In the base of a mobile robot, four identical posts hold a deck above the base plate and leave a gap through which the battery slides out.

Datum: centre of the post's foot, y to the rear.
- Plate and deck are 159 mm apart. Both have a 6.6 mm hole on the post's axis; the plate also has 4.2 mm holes at y = 11 and y = −8.
- Either a battery stop bar or a rear panel bolts on from behind, against a face at y = 15. The bar has a 4.5 mm high slot at 29 mm height; the panel has 5.5 mm holes at 29 and 130 mm. Both use M4 screws that reach up to 9 mm into the post.
- The post must not twist when those screws are tightened.
- A battery guard passes 8 mm to one side of the axis.
- Worst axial load: 210 N, either way.
- Indoors; 1,200 a year.

The rear face needs M4 threads about 10 mm deep, and one side has only 8 mm of room. That asks for a flat section, so I saw the post from 12 x 30 mm aluminium bar. It stands 6 mm to each side of its axis, 2 mm clear of the guard, and its 30 mm depth puts the rear face at y = 15 without machining a step.

The ends are milled to 159 mm and tapped M6, 14 mm deep. 210 N on a 20 mm² thread section is about 10 MPa, so the screws are far from their limit. One screw alone would let the post turn, so two 4 mm dowels press into the foot. Their unequal distances, 11 and 8 mm, let the post stand only one way round, with its threads to the rear.

Both M4 threads, at 29 and 130 mm, are 12 mm deep. Every post gets both, though the stop bar uses only the lower one: one part serves all four places.

CAD program (CadQuery, mm):

```python
"""Gate post. A flat bar, tapped M6 at both ends, with two dowel holes in its foot and two M4 threads in its rear face for the battery stop or the rear panel."""

import math
import cadquery as cq


def tan(angle):
    return math.tan(math.radians(angle))


PITCH = {3: 0.5, 4: 0.7, 5: 0.8, 6: 1}
CORE = {d: d - p for d, p in PITCH.items()}
SPARE_DRILL = 3.5  # pitches of drilled hole under a blind thread
PLATE_Z = 88
PLATE_T = 4
PLATE_TOP = PLATE_Z + PLATE_T
LIDAR_DECK_Z = 251
POST_THREAD = 14
BASE_POST = LIDAR_DECK_Z - PLATE_TOP
GATE_BAR, GATE_INSET, GATE_THREAD = (12, 30), 29, 12
GATE_PINS = [(0, 11), (0, -8)]  # two dowels clock each gate post in the base plate; unevenly spaced, they let it stand one way only
GATE_THREADS = (GATE_INSET, BASE_POST - GATE_INSET)
DOWEL_D = 4
DOWEL_HOLE = 8
DOWEL_GRIP = 0.02


def tapped_depth(d, thread):
    return thread + SPARE_DRILL * PITCH[d]


def blind_hole(d, depth, core=None, core_depth=0):
    """The room of a hole that goes down from z = 0 and ends in the drill's point; a thread has its tap drill under it."""
    r, low = (core or d) / 2, core_depth or depth
    step = [(d / 2, -depth), (r, -depth)] if core else []
    points = [(0, 0), (d / 2, 0), *step, (r, -low), (0, -low - r / tan(59))]
    return cq.Workplane("XZ").polyline(points).close().revolve(360, (0, 0), (0, 1))


def blind_thread(d, thread):
    return blind_hole(d, thread, CORE[d], tapped_depth(d, thread))


post_thread = blind_thread(6, POST_THREAD)
dowel_hole = blind_hole(DOWEL_D - DOWEL_GRIP, DOWEL_HOLE).rotate((0, 0, 0), (1, 0, 0), 180)
rear_thread = blind_thread(4, GATE_THREAD).rotate((0, 0, 0), (1, 0, 0), -90)

result = (
    cq.Workplane("XY")
    .rect(*GATE_BAR)
    .extrude(BASE_POST)
    .cut(post_thread.translate((0, 0, BASE_POST)))
    .cut(post_thread.rotate((0, 0, 0), (1, 0, 0), 180))
)
for x, y in GATE_PINS:
    result = result.cut(dowel_hole.translate((x, y, 0)))
for z in GATE_THREADS:
    result = result.cut(rear_thread.translate((0, GATE_BAR[1] / 2, z)))
```
